This shield closes the rear of an IP65 servo motor and carries its floating bearing, encoder and cover. From its joint with the 80 mm square housing (bore 74 mm; corners cut back to leave flats 52 mm wide, with 7 mm inner radii, so that the motor's mounting bolts pass), rearward positive: a 35 x 11 mm bearing lies from -6 to 5 mm and must slide, pressed forward by a 150 N wave washer working at 2 mm. A 12 mm shaft neck passes through. Outside radius 32 mm, a winding board's sleeve ends at -6.75 mm. The cover seats at 11 mm with a 1.5 mm gasket, 63 to 68.6 mm across, its 62.1 mm bore and M3 screws at (20, 32) mm and quarter turns. The encoder stands at 13 mm on two M3 screws, radius 27 mm, 0° and 180°; an earth lug's M3 is at 45°. A 13.6 x 5.2 mm socket passes at radius 26.2 mm, 80°. Four M4 tie screws, heads 7 x 4 mm, sit at (35.6, 21.6) mm and quarter turns. The bearing takes 80 N radially; yearly need is 20,000.

With so many bosses, ribs and pockets, A380 die casting is the natural process; seats and faces are turned afterwards. Paint leaves the seats and the earth point bare.

The 73.97 mm spigot is 6 mm long. Its groove squeezes a 1.5 mm O-ring to 1.2 mm, and 2.5 mm of plain land centres the shield before the ring enters. The bearing seat is 35.015 mm, so the ring slides, and runs on to 7 mm, where its floor backs the washer.

Behind, a 62 mm dais stands 2 mm high and centres the cover. The groove round it is 1.2 mm deep and squeezes the gasket by 0.3 mm. The cover screws sit in blind threads outside the gasket, and the tie screws pass outside the O-ring. Counterbores of 7.3 x 4.3 mm sink the tie screws' heads, so that the cover can overlap them. Seven ribs join the bearing hub to the spigot; the eighth is left out for the socket's 15.4 x 6.2 mm cut-out.

CAD program (build123d, mm):

```python
"""Rear shield."""

import math
from build123d import *

BODY, FLAT, RELIEF_R, EDGE_R = 80, 52, 7, 0.8
FLANGE_T = 10
TUBE_L = 95
SHIELD_T = 11
SHIELD_CHAMFER = 0.4
SHIELD_Z = FLANGE_T + TUBE_L
TIE_AT = (35.6, 21.6)
TIE_HOLE = 4.4
TIE_SINK_D, TIE_SINK = 7.3, 4.3
STOCK, DRAFT_OUT, DRAFT_IN = 0.5, 1.5, 3  # machining stock and draft of the die castings
LEAD_IN, FIT = 0.5, 0.03  # chamfer of seats, and the spigots' mean play, H7/g6
REAR_BORE = 74
MOUTH_LEAD = 1
SPIGOT_LAND, SPIGOT_WALL = 2.5, 3  # the plain land centres the shield before its O-ring enters
CORD_GROOVE_W = 2
CORD_GROOVE_DEPTH = 1.2
SPIGOT_L = MOUTH_LEAD + CORD_GROOVE_W + SPIGOT_LAND + LEAD_IN
RIB_T, WEB_T, CAST_R = 2.5, 3.5, 0.8
CORED_AT, CORED_L, CORED_W = (20.2, 36.6), 7.6, 3.4  # pockets in the thick corners
REAR_BEARING, REAR_BEARING_Z = (15, 35, 11, 21.4), 99  # 6202
REAR_SEAT_D = REAR_BEARING[1] + 0.015  # upper part of H7: the floating ring slides
REAR_HUB_D, REAR_HUB_Z, REAR_THROAT_D = 41, -7, 18
WAVE_GAP = 2
DAIS_D, DAIS_H, DAIS_T, GASKET_GROOVE_D = 62, 2, 5, 70.4
GASKET_GAP = 1.2
BOSS_R, BOSS_D, BOSS_Z, TETHER_ANGLES, EARTH_ANGLE = 27, 7, 5, (0, 180), 45
CUTOUT_W, CUTOUT_H, CUTOUT_R, CUTOUT_AT, CUTOUT_ANGLE = 15.4, 6.2, 1.8, 26.2, 80  # for the phase socket
COVER_SCREW_AT = (20, 32)
COVER_THREAD = 7
UP = (Align.CENTER, Align.CENTER, Align.MIN)
DOWN = (Align.CENTER, Align.CENTER, Align.MAX)


def lean(height, degrees):
    return height * math.tan(math.radians(degrees))


def polar(r, degrees):
    return r * math.cos(math.radians(degrees)), r * math.sin(math.radians(degrees))


def pinwheel(x, y):
    return [(x, y), (-y, x), (-x, -y), (y, -x)]


TIES = pinwheel(*TIE_AT)
COVER_SCREWS = pinwheel(*COVER_SCREW_AT)
TETHER_SCREWS = [polar(BOSS_R, a) for a in TETHER_ANGLES]
EARTH_SCREW = polar(BOSS_R, EARTH_ANGLE)
CUTOUT = Rot(0, 0, CUTOUT_ANGLE - 90) * Pos(0, CUTOUT_AT)
TAP_DRILL = {2.5: 2.05, 3: 2.5, 4: 3.3, 6: 5}
PITCH = {2.5: 0.45, 3: 0.5, 4: 0.7, 6: 1}


def half_section(points):
    """A closed (radius, z) outline, ready to revolve."""
    with BuildSketch(Plane.XZ) as section:
        Polygon(*points, align=None)
    return section.sketch


def corners_at(sketch, *points):
    return [v for v in sketch.vertices() if any(math.dist((v.X, v.Y), p) < 0.01 for p in points)]


def relieved_square(width, flat, relief_r, z=0, inset=0):
    """The body's outline: a square whose corners are relieved for the mounting bolts."""
    with BuildSketch(Plane.XY.offset(z)) as outline:
        Rectangle(width - 2 * inset, flat - 2 * inset)
        Rectangle(flat - 2 * inset, width - 2 * inset)
        corners = outline.vertices().sort_by_distance((0, 0, 0))
        fillet(corners[:4], relief_r + inset)
        fillet([v for v in outline.vertices() if max(abs(v.X), abs(v.Y)) > width / 2 - inset - 0.01], EDGE_R)
    return outline.sketch


def drill_depth(d, thread_depth):
    """To the point of a 140 degree tap drill."""
    return thread_depth + 1.6 * PITCH[d] + lean(TAP_DRILL[d] / 2, 20)


def tapped_hole(d, depth):
    """A blind tapped hole that runs down from z = 0: the thread, and the tap drill's end beneath it."""
    r, point = TAP_DRILL[d] / 2, -drill_depth(d, depth)
    with BuildPart(mode=Mode.PRIVATE) as hole:
        revolve(half_section([(0, 0), (d / 2, 0), (d / 2, -depth), (r, -depth), (r, point + lean(r, 20)), (0, point)]), Axis.Z)
    return hole.part


def spigot_outline(bore, face_z, way):
    """A shield's spigot from its tip to its root, with the O-ring's groove; way is the direction in which it points."""
    r, root, land_z = (bore - FIT) / 2, bore / 2 - CORD_GROOVE_DEPTH, MOUTH_LEAD + CORD_GROOVE_W
    steps = [(r - LEAD_IN, SPIGOT_L), (r, SPIGOT_L - LEAD_IN), (r, land_z), (root, land_z), (root, MOUTH_LEAD), (r, MOUTH_LEAD), (r, 0)]
    return [(radius, face_z + way * z) for radius, z in steps]


def ribs(angles, r0, r1, z, height):
    """Radial ribs that stand on a shield's web."""
    with BuildPart(mode=Mode.PRIVATE) as part:
        with BuildSketch(Plane.XY.offset(z)):
            with Locations(*[Rot(0, 0, a) * Pos((r0 + r1) / 2, 0) for a in angles]):
                Rectangle(r1 - r0, RIB_T + lean(abs(height), DRAFT_IN))
        extrude(amount=abs(height), dir=(0, 0, math.copysign(1, height)), taper=DRAFT_IN)
    return part.part


def corner_pockets(z, depth):
    """Cored from a shield's inner face, on the side of each corner relief that has no tie screw; a negative depth runs toward -z."""
    with BuildPart(mode=Mode.PRIVATE) as pockets:
        for level, shrink in ((z, 0), (z + depth, 2 * lean(abs(depth), DRAFT_IN + 0.5))):
            with BuildSketch(Plane.XY.offset(level)):
                with Locations(CORED_AT):
                    SlotOverall(CORED_L - shrink, CORED_W - shrink)
        loft(ruled=True)
    with BuildPart(mode=Mode.PRIVATE) as all_four:
        with PolarLocations(0, 4):
            add(pockets.part)
    return all_four.part


WASHER_FLOOR = REAR_BEARING_Z + REAR_BEARING[2] + WAVE_GAP - SHIELD_Z


def shield_casting():
    front, back, tip = -STOCK, SHIELD_T + STOCK, -SPIGOT_L - STOCK
    dais, hub, web = SHIELD_T + DAIS_H + STOCK, REAR_HUB_Z - STOCK, SHIELD_T + DAIS_H - DAIS_T
    pocket_r, seat_r, spigot_r = REAR_BORE / 2 - SPIGOT_WALL, REAR_BEARING[1] / 2 - STOCK, REAR_BORE / 2 + STOCK
    with BuildPart() as part:
        loft([relieved_square(BODY, FLAT, RELIEF_R, z, lean(back - z, DRAFT_OUT)) for z in (front, back)], ruled=True)
        with BuildSketch(Plane.XZ) as section:
            dais_foot = (DAIS_D / 2 + STOCK + lean(DAIS_H, 5), back)
            Polygon((0, hub), (pocket_r - 1, hub), (pocket_r - 1, tip), (spigot_r - lean(SPIGOT_L, DRAFT_IN), tip), (spigot_r, front), (spigot_r + 1, front),
                    (spigot_r + 1, back), dais_foot, (DAIS_D / 2 + STOCK, dais), (0, dais), align=None)
            fillet(corners_at(section, (spigot_r, front), dais_foot), CAST_R)
        revolve(axis=Axis.Z)
        with BuildSketch(Plane.XZ) as pockets:
            Polygon((REAR_HUB_D / 2, hub), (pocket_r, hub), (pocket_r, tip), (pocket_r - lean(web - tip, DRAFT_IN), web),
                    (REAR_HUB_D / 2 + lean(web - hub, DRAFT_OUT), web), align=None)
            fillet(pockets.vertices().group_by(Axis.Y)[-1], 1.2)
            Polygon((0, hub), (seat_r, hub), (seat_r - lean(WASHER_FLOOR - hub, 2.6), WASHER_FLOOR - STOCK), (REAR_THROAT_D / 2 - STOCK, WASHER_FLOOR - STOCK),
                    (REAR_THROAT_D / 2 - 2 * STOCK, dais), (0, dais), align=None)
            fillet([v for v in pockets.vertices() if REAR_THROAT_D / 2 < v.X < seat_r and v.Y > 0], CAST_R)
        revolve(axis=Axis.Z, mode=Mode.SUBTRACT)
        add(ribs([a for a in range(0, 360, 45) if a != 90], REAR_HUB_D / 2 - 1, pocket_r + 1, web + 0.5, -BOSS_Z))
        with Locations(*[(x, y, BOSS_Z - 3) for x, y in (*TETHER_SCREWS, EARTH_SCREW)]):
            Cone(BOSS_D / 2 - lean(BOSS_Z, DRAFT_IN), BOSS_D / 2, web - BOSS_Z + 3.5, align=UP)
        add(corner_pockets(front, back - WEB_T), mode=Mode.SUBTRACT)
        with Locations(*[(x, y, front) for x, y in TIES]):  # cored leads for drill and counterbore
            Cone(TIE_HOLE / 2 - 0.2, TIE_HOLE / 2 - 0.65, SHIELD_T - TIE_SINK - 1, align=UP, mode=Mode.SUBTRACT)
        with Locations(*[(x, y, back) for x, y in TIES]):
            Cone(TIE_SINK_D / 2 - 0.7, TIE_SINK_D / 2 - 0.3, TIE_SINK, align=DOWN, mode=Mode.SUBTRACT)
    return part.part


def shield_bore():
    """The rear shield's bore from the hub: 6202 seat, the wave washer's floor, the throat."""
    r = REAR_SEAT_D / 2
    return [(r + LEAD_IN, REAR_HUB_Z), (r, REAR_HUB_Z + LEAD_IN), (r, WASHER_FLOOR), (REAR_THROAT_D / 2, WASHER_FLOOR), (REAR_THROAT_D / 2, SHIELD_T + DAIS_H)]


dais, groove = SHIELD_T + DAIS_H, SHIELD_T - GASKET_GAP
with BuildPart() as part:
    add(shield_casting())
    revolve(half_section([*shield_bore(), (DAIS_D / 2 - LEAD_IN, dais), (DAIS_D / 2, dais - LEAD_IN), (DAIS_D / 2, groove), (GASKET_GROOVE_D / 2, groove),
                          (GASKET_GROOVE_D / 2, SHIELD_T), (BODY, SHIELD_T), (BODY, 0), *spigot_outline(REAR_BORE, 0, -1)[::-1],
                          (REAR_HUB_D / 2 + 2, -SPIGOT_L), (REAR_HUB_D / 2 + 2, REAR_HUB_Z)]), Axis.Z, mode=Mode.INTERSECT)
    chamfer(part.faces().filter_by(Plane.XY).filter_by_position(Axis.Z, SHIELD_T - 0.01, SHIELD_T + 0.01)[0].outer_wire().edges(), SHIELD_CHAMFER)
    with Locations(*[(x, y, SHIELD_T) for x, y in TIES]):
        CounterBoreHole(TIE_HOLE / 2, TIE_SINK_D / 2, TIE_SINK)
    with Locations(*[(x, y, SHIELD_T) for x, y in COVER_SCREWS]):
        add(tapped_hole(3, COVER_THREAD), mode=Mode.SUBTRACT)
    with Locations(*TETHER_SCREWS, EARTH_SCREW):
        Hole(3 / 2)
    with BuildSketch(Plane.XY.offset(dais)):
        with Locations(CUTOUT):
            RectangleRounded(CUTOUT_W, CUTOUT_H, CUTOUT_R)
    extrude(amount=-DAIS_T, mode=Mode.SUBTRACT)

result = part.part
```
